A shelf robot's turntable is driven through a gear ring with 150 outside teeth, module 2.5, 20° pressure angle and 20 mm face width. Please design the gear that drives it.

The drive shaft is 20 mm in diameter, parallel to the ring's axis and 225 mm from it. It carries a 6 × 6 × 32 mm parallel key, has a 26 mm shoulder below and takes a circlip above. Taking the deck's top face as zero, the ring's teeth lie from 4 to 24 mm, the shaft's shoulder at −9 mm and the circlip at 25 mm. The shaft comes up through a 40 mm hole in the deck.

Torque on the shaft is 23 N m rated and 48 N m at peak, in both directions, with frequent reversals. Greased, indoors. One per robot, 400 a year.

The centre distance settles the tooth count: 2 × 225 / 2.5 − 150 = 30 teeth, a 5:1 reduction. The teeth are 22 mm wide, from 3 to 25 mm, so they cover the ring's 20 mm with 1 mm to spare at each side. They are thinned slightly for backlash, so that the pair runs free.

At peak, 48 N m on a 37.5 mm pitch radius is 1,280 N. With a tooth factor of 2.5 that bends the root at 1,280 × 2.5 / (20 × 2.5) = 64 MPa, which C45 takes without hardening.

The key is longer than the toothed part, so a 34 mm hub runs 12 mm down to the shoulder, inside the deck's 40 mm hole. Together they give 34 mm of keyway. The blank is turned, the keyway broached and the teeth hobbed.

CAD program (build123d, mm):

```python
"""Pinion. z = 0 is the lower face of the teeth, 3 mm above the deck's top face; the hub runs down from it."""

import math
from build123d import *

def sin(degrees):
    return math.sin(math.radians(degrees))


def cos(degrees):
    return math.cos(math.radians(degrees))


SIDES = (-1, 1)
UP = (0, 0, 1)
LEAD_IN = 0.5
DRIVE_END_D = 14
MODULE = 2.5
PINION_TEETH = 30
BACKLASH = 0.15
TOOTH_W = 22
PINION_BORE, PINION_HUB_D, PINION_HUB_L = 20, 34, 12
KEY = {DRIVE_END_D: (5, 20, 3, 2.3), PINION_BORE: (6, 32, 3.5, 2.8)}  # DIN 6885: width, length, depth in the shaft, depth in the hub


def disc(d, z0, z1, points=((0, 0),), mode=Mode.ADD, plane=Plane.XY):
    with Locations(*[plane.location * Pos(x, y, (z0 + z1) / 2) for x, y in points]):
        Cylinder(d / 2, abs(z1 - z0), mode=mode)


def holes(d, z0, z1, points=((0, 0),), plane=Plane.XY):
    disc(d, z0, z1, points, Mode.SUBTRACT, plane)


def mouths(d, wide, z, way, points=((0, 0),), plane=Plane.XY):
    """90 degree countersinks or lead-ins, from holes of d to wide, in a face at z that looks along way (1 or -1)."""
    with Locations(*[plane.location * Pos(x, y, z - way * (wide - d) / 4) for x, y in points]):
        Cone(*(d / 2, wide / 2)[::way], (wide - d) / 2, mode=Mode.SUBTRACT)


def slab(xs, ys, zs, mode=Mode.ADD):
    with Locations((sum(xs) / 2, sum(ys) / 2, sum(zs) / 2)):
        Box(abs(xs[1] - xs[0]), abs(ys[1] - ys[0]), abs(zs[1] - zs[0]), mode=mode)


def both(half):
    return -half, half


def gear_outline(teeth, start=0):
    """Involute teeth of 20 degrees, the first centred at the angle start."""
    pitch = MODULE * teeth / 2
    base, root, tip = pitch * cos(20), pitch - 1.25 * MODULE, pitch + MODULE
    involute = lambda r: math.tan(math.acos(min(base / r, 1))) - math.acos(min(base / r, 1))
    half = lambda r: math.degrees((math.pi * MODULE / 2 - BACKLASH) / (2 * pitch) + involute(pitch) - involute(r))
    point = lambda r, k, s: (r * cos(start + 360 * k / teeth + s * half(r)), r * sin(start + 360 * k / teeth + s * half(r)))
    edges = []
    for k in range(teeth):
        for s in SIDES:
            if base > root:
                edges.append(Edge.make_line(point(root, k, s), point(base, k, s)))
            edges.append(Edge.make_three_point_arc(*(point(r, k, s) for r in (max(base, root), pitch, tip))))
        edges += [Edge.make_line(point(tip, k, -1), point(tip, k, 1)), Edge.make_line(point(root, k, 1), point(root, k + 1, -1))]
    return Face(Wire(edges))


def keyway(bore, z0, z1):
    wide, _, _, deep = KEY[bore]
    slab((0, bore / 2 + deep), both(wide / 2), (z0, z1), Mode.SUBTRACT)


with BuildPart() as pinion:
    extrude(gear_outline(PINION_TEETH), amount=TOOTH_W, dir=UP)
    disc(PINION_HUB_D, -PINION_HUB_L, 0)
    holes(PINION_BORE, -PINION_HUB_L, TOOTH_W)
    mouths(PINION_BORE, PINION_BORE + 2 * LEAD_IN, -PINION_HUB_L, -1)
    keyway(PINION_BORE, -PINION_HUB_L, TOOTH_W)

result = pinion.part
```
